- Holds the two upright side plates of a reel tower at their distance, at two outlying corners.
- The plates' inner faces are 272 mm apart and parallel.
- With y from the chassis front and z from the path, the bars' centres are at (−80, 268) and (540, 1000).
- At the first place the plates end at y −94.5 in front and z 250 below. At the second they end at y 560 behind and z 980 below, with that corner rounded to 20 mm. The bar's end must land wholly on both.
- No reel weight; only side knocks on the plates. A separate frame takes the tower's sway.
- Warm, wet air with spray drift.
- Two in each machine, 80 a year.

Only length and squareness matter much here, so I saw the bar from stock: 20 × 20 × 2 mm square tube in S235, 272 mm long. The plates are welded against its ends, and the saw cut sets their distance.

A 20 mm section leaves at least 4.5 mm of plate round it for the weld at the first corner, and 7 mm at the second. A solid rod would do the same job with more weight; a tube of this size resists bending and twist well enough for knocks.

Welding shuts both ends, and trapped air would blow through the last of the bead. A 3.2 mm hole in one wall, at mid-length, lets it out. That wall is welded in as the underside, so that spray can't run in and any water drains. The bar is powder coated with the tower.

CAD program (build123d, mm):

```python
"""Tie bar, drawn on end: z runs along it from the left plate's inner face, and -y is its underside on the machine."""

from build123d import *

RIGHT = (1, 0, 0)
BACK = (0, 1, 0)
UP = (0, 0, 1)
LEFT_PLATE_X, RIGHT_PLATE_X = -146, 126  # inner faces
TIE_BAR = 20
TIE_ROD_L = RIGHT_PLATE_X - LEFT_PLATE_X


def facing(point, way=UP, turn=0):
    """A place whose own z points along way."""
    return Location(Plane(point, x_dir=BACK if way[0] else RIGHT, z_dir=way)) * Rot(0, 0, turn)


def drill(d, depth, way, points):
    """Holes that start at the points and run along way, in the open part."""
    with Locations(*[facing(p, way) for p in points]):
        Cylinder(d / 2, depth, align=(Align.CENTER, Align.CENTER, Align.MIN), mode=Mode.SUBTRACT)


def box_tube(size, length, height=None):
    with BuildPart() as tube:
        with BuildSketch():
            RectangleRounded(size, height or size, 3)
            RectangleRounded(size - 4, (height or size) - 4, 1, mode=Mode.SUBTRACT)
        extrude(amount=length)
    return tube.part


with BuildPart() as bar:
    add(box_tube(TIE_BAR, TIE_ROD_L))
    drill(3.2, 3, BACK, [(0, -TIE_BAR / 2, TIE_ROD_L / 2)])  # vent for welding

result = bar.part
```
